We need the ledge that runs along the top of each side wall of a small robot's steel hull. The lid's screws pull on it and the lid's foam seal lies on it.

Datum: the side wall's inner face, at mid-length, level with the wall's top edge.
- The front and rear walls' inner faces are 507 mm apart.
- Three closed-end M4 rivet nuts sit 8 mm in from the wall: one at mid-length, the others 245 mm either way. Each needs a 6 mm hole and 1 to 2.5 mm of sheet; its head is 9 mm across.
- The seal reaches 19 mm in from the wall and needs flat support.

The lid carries 10 kg outdoors. The hull is steel and will be powder-coated after assembly. 400 a year.

The ledge has to be flat, hold three rivet nuts and join a steel hull. A plain laser-cut strip of S235 does all three, and it is welded in before the hull is coated.

It is 2 mm thick, inside the rivet nuts' 1 to 2.5 mm grip. The width is 20 mm: the seal's inner edge lies 19 mm from the wall, so 1 mm of ledge shows beyond it. The length is the full 507 mm between the end walls, so both ends can be welded to them and the hull's corners are tied.

The 6 mm holes lie 8 mm from the wall-side edge, 2 mm off the strip's centreline. That leaves 3.5 mm between a nut's 9 mm head and the wall. The hole pattern is symmetrical end to end, so the strip turned half round fits the opposite wall.

The model, in CadQuery:

```python
"""Side rim. The origin is the middle of its underside; the side wall's inner face lies at x = 10 and the wall's top edge at z = 2."""

import cadquery as cq

HULL_L = 510
HULL_W = 340
WALL = 2
END_T = 1.5
WALL_X, WALL_Y = HULL_W / 2, HULL_L / 2
PAN_L, INNER_W = HULL_L - 2 * END_T, HULL_W - 2 * WALL
RIM_W, RIM_T = 20, 2
RIM_X = (INNER_W - RIM_W) / 2
RIVET_NUT_HOLE = 6
LID_INSET = 10
LID_X, LID_Y = WALL_X - LID_INSET, WALL_Y - LID_INSET

rim = (
    cq.Workplane("XY")
    .box(RIM_W, PAN_L, RIM_T, centered=(True, True, False))
    .faces(">Z")
    .workplane(origin=(0, 0, 0))
    .pushPoints([(LID_X - RIM_X, y) for y in (-LID_Y, 0, LID_Y)])
    .hole(RIVET_NUT_HOLE)
)

result = rim
```
